- Roof and operating face of a robot's control console, for a standing operator.
- Datum: the front face at floor level; y to the rear.
- Two side sheets, 796 mm apart inside, set the profile: lower edge of the face at y = -60, z = 1,062; upper edge at y = 90, z = 1,548; rear at y = 598.
- The lower front panel ends at y = 0, z = 1,062. The back panel needs four M4 nuts at x = ±120 and ±360, z = 1,531.
- A 495 x 325 mm and a 225 x 148 mm screen, whose bodies are 34 mm smaller each way and whose M4 threads are 30 and 8 mm in from their edges.
- Five 22 mm push buttons and an emergency stop.
- Four M10 eye bolts at x = ±345, y = 135 and 545, backed by channels, lift 150 kg.
- 150 a year.

One sheet makes lip, roof, sloped face and underside with three bends, so no seam crosses above the electrics. It is 1.9 mm DC01, laser-cut flat, and at 796 mm wide an easy bend. The channels behind the eye bolts take the lifting load to the sides, so the sheet needn't be thicker.

The given edges lean the face back by 17° and make it 509 mm long. The large screen goes to the right, 11 mm from the side. The small one goes upper left, with all six buttons in a row below it, about 1.23 m above the floor. A hand on the buttons thus covers neither screen. The emergency stop stands second from the left.

Screen openings are 1 mm larger all round than the bodies, and the frames cover them. The underside runs back to y = 20, over the lower panel's edge, for the weld. A 30 mm lip at the rear holds the back panel's clinch nuts.

The model, in build123d:

```python
"""Console head."""

import math
from collections import namedtuple
from build123d import *

THIN = 1.52
SHEET = 1.9
COVER = 3.04
BEND_RADIUS = {THIN: 1.6, SHEET: 2.5, COVER: 4}
CLEARANCE = {3: 3.4, 4: 4.5, 5: 5.5, 6: 6.6, 8: 9, 10: 11, 12: 13.5, 16: 17.5, 24: 26}
CLINCH = {4: (5.4, 7.9), 5: (6.4, 8.7)}  # self-clinching nuts: hole, body
GROOVE_W, GROOVE_DEPTH = 3.2, 1.5  # squeezes a 2 mm O-ring by a quarter
LEAD_IN = 0.6  # chamfer at the mouth of every seat
REAMER_ROOM = 0.55  # a drill goes so much deeper than the reamer after it


def grid(across, along):
    return [(a, b) for a in across for b in along]


def both(size, centre=0):
    return (centre - size, centre + size)


def row(first, pitch, count):
    return [first + k * pitch for k in range(count)]


CONSOLE_W = 800
CONSOLE_D = 600
CONSOLE_LOW = 97
CONSOLE_TOP = 1548
CONSOLE_IN = CONSOLE_W / 2 - SHEET
BROW, CROWN = (-60, 1062), (90, CONSOLE_TOP)  # lower and upper edge of the sloped face
SLOPE = math.degrees(math.atan2(CROWN[0] - BROW[0], CROWN[1] - BROW[1]))
SCREEN, SCREEN_AT, PANEL, PANEL_AT = (495, 325), (140, 275), (225, 148), (-226, 360)  # places on the sloped face
BUTTONS, STOP_BUTTON = [(x, 178) for x in (-372, -282, -234, -186, -138)], (-330, 178)  # start, hold, reset, override and brake release
EYE_X = 345
EYE_Y = (135, 545)
EYES = grid(both(EYE_X), EYE_Y)
BACK_SCREWS = grid(row(-360, 240, 4), (CONSOLE_LOW + 17, CONSOLE_TOP - 17))
CUT = Mode.SUBTRACT
X, Y, Z = Vector(1, 0, 0), Vector(0, 1, 0), Vector(0, 0, 1)
AXES = {"X": (X, Y, Z), "Y": (Y, X, Z), "Z": (Z, X, Y)}
SKETCH_PLANE = {"X": Plane.YZ, "Y": Plane.XZ, "Z": Plane.XY}
CENTRE = [(0, 0)]


def sign(way):
    return 1 if way[0] == "+" else -1


def spot(way, level, at=(0, 0)):
    """The plane at a place on a face, with its z out of the face."""
    normal, u, v = AXES[way[1]]
    return Plane(normal * level + u * at[0] + v * at[1], x_dir=u, z_dir=normal * sign(way))


def outline(*corners):
    """A polygon through corners (a, b), or (a, b, radius) where one is rounded."""
    points, runs = [Vector(c[0], c[1]) for c in corners], []
    for k, corner in enumerate(corners):
        here = points[k]
        if len(corner) == 2:
            runs.append([here])
            continue
        back, on = (points[k - 1] - here).normalized(), (points[(k + 1) % len(points)] - here).normalized()
        half, radius = math.radians(back.get_angle(on)) / 2, corner[2]
        leg = radius / math.tan(half)
        runs.append([here + back * leg, here + (back + on).normalized() * (radius / math.sin(half) - radius), here + on * leg])
    return joined(runs)


def joined(runs):
    """The face inside a row of points and three-point arcs, with straight lines between them."""
    edges = []
    for run, following in zip(runs, runs[1:] + runs[:1]):
        if len(run) == 3:
            edges.append(Edge.make_three_point_arc(*run))
        if (following[0] - run[-1]).length > 1e-6:
            edges.append(Edge.make_line(run[-1], following[0]))
    return Face(Wire(edges))


def rectangle(across, along, radius=0):
    corners = [(across[0], along[0]), (across[1], along[0]), (across[1], along[1]), (across[0], along[1])]
    return outline(*[(*c, radius) if radius else c for c in corners])


def disc(d, at=(0, 0)):
    return Face(Wire.make_circle(d / 2, Plane((*at, 0))))


def placed(axis, level, sketch):
    return (SKETCH_PLANE[axis] * sketch).moved(Location(AXES[axis][0] * level))


def prism(axis, sketch, low, high, mode=Mode.ADD):
    """Extrudes a sketch, or a list of them, along an axis."""
    extrude([placed(axis, low, s) for s in (sketch if isinstance(sketch, list) else [sketch])], amount=high - low, dir=AXES[axis][0], mode=mode)


def rods(axis, d, low, high, at=CENTRE, mode=Mode.ADD):
    prism(axis, [disc(d, p) for p in at], low, high, mode)


def sleeve(bore, d, low, high):
    return [(bore / 2, low), (d / 2, low), (d / 2, high), (bore / 2, high)]


def folded(axis, line, thickness, low, high):
    """Sheet that lies to the left of a line and is bent at each of its corners."""
    points, inner = [Vector(*p) for p in line], BEND_RADIUS[thickness]
    ways = [(q - p).normalized() for p, q in zip(points, points[1:])]
    right, left = [], []
    for point, before, after in zip(points, ways[:1] + ways, ways + ways[-1:]):
        over = point + Z.cross(before + after) * (thickness / (1 + before.dot(after)))
        turn = before.cross(after).Z
        radii = [[], []] if abs(turn) < 1e-9 else [[inner + thickness], [inner]][:: 1 if turn > 0 else -1]
        right.append((point.X, point.Y, *radii[0]))
        left.append((over.X, over.Y, *radii[1]))
    prism(axis, outline(*right, *left[::-1]), low, high)


Holes = namedtuple("Holes", "way level at d depth pitch reamed sink", defaults=(0, False, 0))
Seat = namedtuple("Seat", "way floor at d height mouth", defaults=(None,))  # mouth: the level at which a fit has its lead-in
Chamfer = namedtuple("Chamfer", "way level at d")  # the lead-in of a bore that is cut from its other end
Groove = namedtuple("Groove", "way level at bore")  # for an O-ring of that bore, in a face
Flat = namedtuple("Flat", "way floor across along height radius", defaults=(10,))


def clinched(way, level, at, size, wall):
    """Holes for self-clinching nuts."""
    return Holes(way, level, at, CLINCH[size][0], wall + 0.5)


def drill_of(holes):
    """The drill's diameter, and how deep its full diameter goes."""
    if holes.pitch:
        return round(holes.d - holes.pitch + 0.01, 1), holes.depth + 2 * holes.pitch
    return (round(holes.d - (0.2 if holes.d <= 13 else 0.5), 1), holes.depth + REAMER_ROOM) if holes.reamed else (holes.d, holes.depth)


def machine(features):
    """Cuts holes, seats and flats into the piece that is being built."""
    for f in features:
        if isinstance(f, Flat):
            prism(f.way[1], rectangle(f.across, f.along, f.radius), *sorted((f.floor, f.floor + f.height * sign(f.way))), CUT)
            continue
        r = f.bore / 2 + 1 if isinstance(f, Groove) else f.d / 2
        if isinstance(f, Groove):
            level, profile = f.level, sleeve(2 * r - GROOVE_W, 2 * r + GROOVE_W, -GROOVE_DEPTH, 0)
        elif isinstance(f, Chamfer):
            level, profile = f.level, [(0, 0), (r + LEAD_IN, 0), (r - LEAD_IN, -2 * LEAD_IN), (0, -2 * LEAD_IN)]
        elif isinstance(f, Seat):
            level, profile = f.floor, [(0, 0), (r, 0), (r, f.height), (0, f.height)]
            if f.mouth is not None:
                deep = abs(f.mouth - f.floor)
                profile = [(0, 0), (r, 0), (r, deep - LEAD_IN), (r + LEAD_IN, deep), (0, deep)]
        else:
            level, (drill, deep) = f.level, drill_of(f)
            mouth = [(f.sink / 2, 0), (r, r - f.sink / 2)] if f.sink else [(r, 0)]
            step = [(drill / 2, -f.depth), (drill / 2, -deep)] if deep > f.depth else []
            profile = [(0, 0), *mouth, (r, -f.depth), *step, (0, -deep - 0.3 * drill)]
        cutter = Solid.revolve(Plane.XZ * outline(*profile), 360, Axis.Z)
        with Locations(*[spot(f.way, level, p).location for p in f.at]):
            add(cutter, mode=CUT)


def discs(d, places):
    return [disc(d, p) for p in places]


SLOPED = Plane((0, *BROW), x_dir=X, z_dir=(0, -math.cos(math.radians(SLOPE)), math.sin(math.radians(SLOPE))))
CONSOLE_BACK = CONSOLE_D - SHEET
HEAD_CUTS = [clinched("+Y", CONSOLE_BACK, [p for p in BACK_SCREWS if p[1] > BROW[1]], 4, SHEET)]


def screen_screws(size, at=(0, 0)):
    return grid(both(size[0] / 2 - 30, at[0]), both(size[1] / 2 - 8, at[1]))


def screen_hole(size, at=(0, 0), less=0):
    return rectangle(both(size[0] / 2 - 16 - less, at[0]), both(size[1] / 2 - 16 - less, at[1]), 3)


cutouts = [screen_hole(SCREEN, SCREEN_AT), screen_hole(PANEL, PANEL_AT), *discs(22.4, [*BUTTONS, STOP_BUTTON]), *discs(CLEARANCE[4], screen_screws(SCREEN, SCREEN_AT) + screen_screws(PANEL, PANEL_AT))]
with BuildPart() as part:
    folded("X", [(CONSOLE_BACK, CONSOLE_TOP - 30), (CONSOLE_BACK, CONSOLE_TOP), CROWN, BROW, (20, BROW[1])], SHEET, *both(CONSOLE_IN))
    extrude([SLOPED * c for c in cutouts], amount=SHEET + 1, dir=-SLOPED.z_dir, mode=CUT)
    rods("Z", CLEARANCE[10], CONSOLE_TOP - 3, CONSOLE_TOP + 1, EYES, CUT)
    machine(HEAD_CUTS)

result = part.part
```
